- Links a lead screw's nut to the moving electrode of a vacuum capacitor, on the air side.
- Datum: the rod's foot, brazed in a socket of 8.00 mm bore and 3 mm depth.
- Slides 11 mm in a bronze guide of 8.00 mm bore. With the electrode fully in, the guide reaches from 14.0 to 41.3 mm.
- The nut has a 9 mm shank with an M6 x 0.5 outside thread, relieved for the first 1.3 mm under the flange. The underside of its flange stands at 41.3 mm, adjustable by 0.5 mm either way, and must never touch the rod.
- The M4 screw reaches through the nut, down to 23.3 mm from the foot.
- Pull 15 to 60 N, and up to 450 N at the stops.
- Air inside the rod must escape as the screw enters.
- 3,000 a year.

The screw has to disappear into the rod, so I start from stainless tube with a 5 mm bore, which clears the 4 mm screw. Type 304 survives the braze and runs well in bronze. It is turned, then ground to 7.97 mm, leaving 0.03 mm of play in the guide.

A length of 40.3 mm puts the mouth 1 mm short of the nut's flange, so 0.5 mm remains at the tightest setting. The mouth is tapped M6 x 0.5, 10 mm deep, and the drilling runs on to 12 mm for the tap. The wall there is the thinnest section: 450 N on 21.6 mm² is 21 MPa.

One 1.5 mm cross hole lets the bore breathe. It lies 4.5 mm from the foot, just clear of the socket, and the guide covers it completely only in the last half millimetre of travel.

The model, in CadQuery:

```python
"""Rod."""

import cadquery as cq

RUN_PLAY = 0.03  # on the diameter, between rod and guide
EDGE = 0.3
CERAMIC_L = 35
FIXED_CAP_H = 11.8
SHAFT_CAP_H = 17.5
SHAFT_CAP_T = 1.5
FOIL_T = 0.1
CERAMIC_Z = FIXED_CAP_H + FOIL_T
SHAFT_CAP_Z = CERAMIC_Z + CERAMIC_L + FOIL_T
NECK_Z = SHAFT_CAP_Z + SHAFT_CAP_H
PLATE_Z = 15
PLATE_T = 1.5
ROD_D, ROD_BORE, ROD_DRILL_DEPTH, ROD_TAP_DEPTH = 8, 5, 12, 10
VENT_D = 1.5
ROD_VENT_H = 4.5
BELLOWS_Z = PLATE_Z + PLATE_T
GUIDE_FLANGE_T = 1.2
STOP_SINK = 4
FLANGE_Z = NECK_Z - SHAFT_CAP_T - GUIDE_FLANGE_T
STOP_Z = FLANGE_Z - STOP_SINK
PITCH = 0.5
DRIVE_D = 6
PRESET_GAP = 1
ROD_L = STOP_Z - PRESET_GAP - BELLOWS_Z

rod_d = ROD_D - RUN_PLAY
vent = (
    cq.Workplane("XZ", origin=(0, 0, ROD_VENT_H))
    .circle(VENT_D / 2)
    .extrude(-ROD_D)
)
rod = (
    cq.Workplane("XY")
    .circle(rod_d / 2)
    .extrude(ROD_L)
    .faces("<Z or >Z")
    .edges()
    .chamfer(EDGE)
    .faces(">Z")
    .workplane()
    .hole(ROD_BORE)
    .faces(">Z")
    .workplane()
    .cboreHole(DRIVE_D - PITCH, DRIVE_D, ROD_TAP_DEPTH, ROD_DRILL_DEPTH)
    .cut(vent)
)

result = rod
```
